The cap closes the front of a flooded motor's rotor and passes 0.27 N m from magnets to propeller, and the propeller's thrust of 23.5 N, either way, to a bearing washer or the shaft's head. Take the steel can's front edge as zero, forward positive; the can is 28 mm outside and 26 mm inside. Fourteen magnets, each spanning 21 degrees between 11.65 and 12.97 mm radius, end at -1.6 mm. Fixed stator teeth of 11.3 mm radius, with their coating, reach -1.1 mm, their coils of 10.9 mm radius reach 0.8 mm, and a bearing washer meets the cap at 3.5 mm. A shaft of 4.52 mm passes through, its head resting at 10 mm. There the propeller's adapter, 24 mm across, sits with two M2.5 screws at 8.75 mm radius, 5.5 mm deep, and two 2 mm water passages at 5.6 mm radius, in line with them. Annual quantity: 1,500.

Everything here must run true to the shaft, so spigot, recess and bore are turned in one chucking, from 6061-T6.

The spigot is 26.05 mm over its knurl and 3.1 mm long, and presses into the can. Its end is milled into 14 fingers, 1.5 mm long. They space the magnets and take their torque directly, so the glue does not have to: 0.27 N m shared by 14 fingers is 1.6 N each, at most 13 MPa at the root. Gaps of 21.5 degrees leave each magnet 0.1 mm of play.

A 23.4 mm recess clears the teeth and coils and ends at the washer. The web ahead of it is 6.5 mm thick, which gives the M2.5 screws their 5.5 mm of thread and the shaft a long 4.5 mm seat. Two 2 mm holes continue the water passages. A 2 mm chamfer brings the outside down to the adapter's 24 mm. The finish is anodised.

The model, in OpenSCAD:

```openscad
/*
Front cap.

z = 0 is the spigot's rear end, 3.1 mm behind the can's front edge, and +z is forward.
Names that end in _AT are stations from the rear face of the motor's base, with the can's front edge at 28.
*/

$fn = 96;
eps = 0.01;

MOTOR_D = 28;
MOTOR_L = 38;
MOTOR_CHAMFER = 2;
EDGE = 0.2;
LEAD_IN = 0.3;
M25 = 2.5;
BEARING_W = 4;
FRONT_BEARING_AT = 27;
TUBE_END_AT = FRONT_BEARING_AT + BEARING_W;
WASHER_T = 0.5;
STACK_AT = 10.4;
STATOR_D = 22.4;
CAP_AT = 28;
POLES = 14;
MAGNET_L = 16;
MAGNET_ARC = 21;
MAGNET_AT = STACK_AT;
SPIGOT_D = 26.05;
SPIGOT_L = 3.1;
FINGER_L = MAGNET_AT + MAGNET_L - (CAP_AT - SPIGOT_L);  // the spigot ends in fingers, which space the magnets and take their torque
FINGER_GAP_ARC = MAGNET_ARC + 0.5;  // 0.1 of play
CAP_RECESS_D = 23.4;
CAP_WEB_AT = TUBE_END_AT + WASHER_T;
CAP_BORE = 4.5;
VENT_D = 2;
VENT_PCD = 11.2;
ADAPTER_D = 24;
ADAPTER_PCD = 17.5;

function polar(radius, angle) = [radius * cos(angle), radius * sin(angle)];

CAP_L = MOTOR_L - CAP_AT + SPIGOT_L;
CAP_RECESS = CAP_WEB_AT - CAP_AT + SPIGOT_L;
CAP_OUTSIDE = [
    [SPIGOT_D / 2 - LEAD_IN / 2, 0],
    [SPIGOT_D / 2, LEAD_IN],
    [SPIGOT_D / 2, SPIGOT_L],
    [MOTOR_D / 2 - EDGE, SPIGOT_L],
    [MOTOR_D / 2, SPIGOT_L + EDGE],
    [MOTOR_D / 2, CAP_L - MOTOR_CHAMFER],
    [ADAPTER_D / 2, CAP_L]
];
CAP_INSIDE = [
    [CAP_BORE / 2 + LEAD_IN, CAP_L],
    [CAP_BORE / 2, CAP_L - LEAD_IN],
    [CAP_BORE / 2, CAP_RECESS],
    [CAP_RECESS_D / 2, CAP_RECESS],
    [CAP_RECESS_D / 2, 0]
];

module sector(inner_r, outer_r, arc) {
    intersection() {
        difference() {
            circle(outer_r);
            circle(inner_r);
        }
        polygon([[0, 0], polar(MOTOR_D, -arc / 2), polar(MOTOR_D, arc / 2)]);
    }
}

// Two holes on the y axis, right through the cap
module hole_pair(d, pcd) {
    for (side = [-1, 1])
        translate([0, side * pcd / 2, -eps])
            cylinder(d = d, h = CAP_L + 2 * eps);
}

module front_cap() {
    difference() {
        rotate_extrude()
            polygon(concat(CAP_OUTSIDE, CAP_INSIDE));

        translate([0, 0, -eps])
            linear_extrude(FINGER_L + eps)
                for (i = [0 : POLES - 1])
                    rotate(i * 360 / POLES)
                        sector(STATOR_D / 2, MOTOR_D / 2, FINGER_GAP_ARC);

        hole_pair(M25, ADAPTER_PCD);
        hole_pair(VENT_D, VENT_PCD);
    }
}

front_cap();
```
